A white lamp in the nose tells a toy drone's pilot which way it is heading. Design the window in front of its LED.

- Seat: a shallow round recess, 9.0 mm across, in the front of the hull. A 5.7 mm hole behind it passes through a wall of about 1.4 mm.
- LED: 3 mm flat-top type, body 3.8 mm long with a 3.8 mm flange over its last 0.9 mm. With clipped leads it is 4.6 mm long.
- A bulkhead stands 4.8 mm behind the seat's face.
- The window must also hold the LED, since nothing else does.
- It can be knocked when the craft noses into a hedge, and must stay clear and whole.
- 50,000 a year.

It must be clear and take knocks, so the material is polycarbonate, moulded in one piece with the LED's holder.

The disc is 8.8 mm across, 0.1 mm clear all round in its recess, and is glued in. Its face is domed, from 0.9 mm thick at the rim to 1.7 mm in the middle, so a knock from ahead meets a curve.

A tube on the back, about 5.4 mm outside and 2.7 mm long, drops through the hull's hole and holds the LED. Its 3.2 mm bore leaves 0.1 mm round the LED for glue and stops at the lens's back face. The LED's top then lies level with the seat, and its 4.6 mm length ends 0.2 mm short of the bulkhead. The tube also stops 0.2 mm short of the LED's flange.

The mould parts at the back face, with the tube in the core and the gate on the rim.

CAD program (OpenSCAD, mm):

```openscad
// Nose lens.

$fn = 96;

DRAFT = 0.7;
LENS_T = 1.1;
LED_D = 3;
LED_SOCKET = [5.5, 2.7];
GLUE_PLAY = 0.2;
NOSE_LENS = 8.8;

lens_r = NOSE_LENS / 2;
crown = LENS_T + 0.6;  // height at the middle
rim = LENS_T - 0.2;    // height at the edge
dome_r = (pow(lens_r, 2) + pow(crown - rim, 2)) / (2 * (crown - rim));
dome_a = asin(lens_r / dome_r);
dome_steps = 24;

bore_r = (LED_D + GLUE_PLAY) / 2;
tip_r = (LED_SOCKET[0] - 0.1) / 2;
root_r = tip_r + LED_SOCKET[1] * tan(DRAFT);

// The domed front, from the rim up to the middle.
dome = [
    for (i = [dome_steps:-1:0])
        let (a = dome_a * i / dome_steps)
        [dome_r * sin(a), crown - dome_r + dome_r * cos(a)]
];

// The tube on a lens's back in which its LED is glued.
lamp_socket = [
    [bore_r, 0],
    [bore_r, -LED_SOCKET[1]],
    [tip_r, -LED_SOCKET[1]],
    [root_r, 0]
];

module lens() {
    rotate_extrude()
        polygon(concat([[0, 0]], lamp_socket, [[lens_r, 0]], dome));
}

lens();
```
